A carbon boom, 25 mm outside and 23 mm inside, carries the tail of a survey airplane and must come out of the foam fuselage for repair. Two identical parts, upper and lower, together hold its front 188 mm. From the boom's front end, measured aft: two notches 4.1 mm wide and 8.5 mm long, at top and bottom; a vertical 4 mm sleeve for an M3 screw at 68 mm; a 3 mm plywood wall from -1 to 2 mm, which can be cut to suit; and the end of the foam at 185 mm, where the fuselage is about 35 mm wide. Gusts bring 22 N m of bending, or 5.3 N m of twist when they strike one side of the tail. 6,000 are needed each year.

Bending over 188 mm becomes a couple of about 22 / 0.188 = 117 N, which has to be spread into the foam and the plywood wall. I mould a half shell in glass-filled nylon; split lengthwise, it needs no long core, and one mould makes both halves.

The bore is 25.2 mm, so the boom slides, and the wall is about 1.5 mm. Flanges 35 mm across, two rings and a screw boss key the pair into the foam, and the flanges also lock into the plywood wall. A collar rests against the foam's end.

A shoulder stops the boom. Just behind it, a tapered key 4 mm wide enters the notch and turns the boom until the screw finds its sleeve. The keys also take the twist: 5.3 N m on two keys at 12 mm radius is 221 N each, or 44 MPa on 5 mm of the 1 mm tube wall.

The boss has a 4 mm hole. It passes the screw in the upper half and takes a threaded insert in the lower.

The part in CadQuery (millimetres):

```python
"""Pod socket half, drawn as the upper one. y runs forward from its rear end, so that the boom's front end comes to y = 188; z = 0 is the boom's axis.

Its front end passes through the plywood wall. A shoulder there stops the boom, and a key turns it so that the screw finds its sleeve.
"""

import math
import cadquery as cq

GLUE, SLIP = 0.1, 0.2  # bond line; play on the diameter of what slides in
DRAFT = 1
BOOM_D = 25
BOOM_WALL = 1
BOOM_Y = (184, 808)
POD_SOCKET_Y = 372
POD_SOCKET = (190, [120], [45, 85])
SOCKET_WALL, COLLAR, SOCKET_BOSS, SOCKET_FLANGE = 1.5, 3, (8, 17.5), (17.5, 28)
SLEEVE_D = 4
BOOM_KEY = (4, 8)


def slope(degrees):
    return math.tan(math.radians(degrees))


def along(y=0):
    """A workplane across the boom's axis; a negative extrusion runs forward."""
    return cq.Workplane("XZ", origin=(0, y, 0))


def upper(body):
    """What lies above z = 0."""
    return body.intersect(cq.Workplane("XY").box(100, 1000, 50, centered=(True, True, False)))


def socket_half(socket):
    """Half of a boom socket: two are glued together, and their flanges, rings and bosses key them into the foam."""
    (length, screws, rings), radius = socket, BOOM_D / 2 + SOCKET_WALL + 0.05
    half = along().circle(radius).extrude(-length)
    half = half.union(along().circle(radius + 1.3).extrude(-(COLLAR - GLUE)))
    for y in rings:
        half = half.union(along(y - 0.7).circle(radius + 1.5).extrude(-1.4))
    half = half.union(
        cq.Workplane("XY")
        .center(0, (SOCKET_FLANGE[1] + length) / 2)
        .rect(2 * SOCKET_FLANGE[0], length - SOCKET_FLANGE[1])
        .extrude(SOCKET_WALL)
    )
    top, depth = SOCKET_BOSS[0] / 2, SOCKET_BOSS[1] - 5
    for y in screws:
        boss = cq.Solid.makeCone(top + depth * slope(DRAFT), top, depth, cq.Vector(0, y, 5), cq.Vector(0, 0, 1))
        half = half.union(cq.Workplane(obj=boss))
    half = upper(half)
    half = half.cut(along().circle((BOOM_D + SLIP) / 2).extrude(-length))
    lead_in = cq.Solid.makeCone(BOOM_D / 2 + 1, BOOM_D / 2, 1.5, cq.Vector(0, 0, 0), cq.Vector(0, 1, 0))
    half = half.cut(cq.Workplane(obj=lead_in))
    # passes the screw in the upper half, and takes an M3 insert in the lower
    sleeves = cq.Workplane("XY").pushPoints([(0, y) for y in screws]).circle(SLEEVE_D / 2).extrude(SOCKET_BOSS[1] + 1)
    return half.cut(sleeves)


stop, bore = POD_SOCKET_Y - BOOM_Y[0], BOOM_D / 2 - BOOM_WALL
wide, long = BOOM_KEY
key = [(-0.6, stop - long), (0.6, stop - long), (wide / 2, stop - long + 3), (wide / 2, stop + 1), (-wide / 2, stop + 1), (-wide / 2, stop - long + 3)]
shoulder = upper(along(stop).circle(BOOM_D / 2 + 1).circle(bore - 0.5).extrude(-(POD_SOCKET[0] - stop)))

result = (
    socket_half(POD_SOCKET)
    .union(shoulder)
    .union(cq.Workplane("XY", origin=(0, 0, bore - 0.4)).polyline(key).close().extrude(2))
)
```
